Three of these stand between the magnet body and the end plate of a motor brake, each clamped by an M3 screw, and together they set its air gap. Between those two faces lie a 3.8 mm armature, a 3.0 mm lined disc and the 0.2 mm gap; the armature slides along the spacers and leans on each with 28 N. The screws are on a 62 mm circle and the disc turning inside it is 56 mm across; a year takes 150,000 spacers.

Length is the size that matters: 3.8 + 3.0 + 0.2 = 7.0 mm. An error of a few hundredths is already a good part of the gap, so both ends are ground, and the length is matched to the measured armature and disc.

The disc's edge lies 3 mm from the screw's axis. An outside diameter of 5.2 mm keeps 0.4 mm clear of it, and a 3.2 mm bore passes the M3 screw. That leaves a 1 mm wall, ample for the screw's clamping and for 28 N from the side.

At 150,000 a year I form it cold from C10C wire, extruded as a cup and then pierced. This wastes less steel than drilling bar, and leaves a smooth outside for the armature to slide on. A blackened finish adds almost nothing to the ground length.

CAD program (OpenSCAD, mm):

```openscad
// Brake spacer.

$fn = 96;

BRAKE_Z = 80.5;
BRAKE_GAP = 0.2;
ARMATURE_T = 3.8;
SPACER_D = 5.2;
SPACER_BORE = 3.2;
CARRIER_T = 1;
LINING_T = 1;
ARMATURE_Z = BRAKE_Z - BRAKE_GAP - ARMATURE_T;
DISC_Z = ARMATURE_Z - CARRIER_T - 2 * LINING_T;
SPACER_L = BRAKE_Z - DISC_Z;

module ring(outer, bore, length) {
    linear_extrude(height = length)
        difference() {
            circle(d = outer);
            circle(d = bore);
        }
}

ring(SPACER_D, SPACER_BORE, SPACER_L);
```
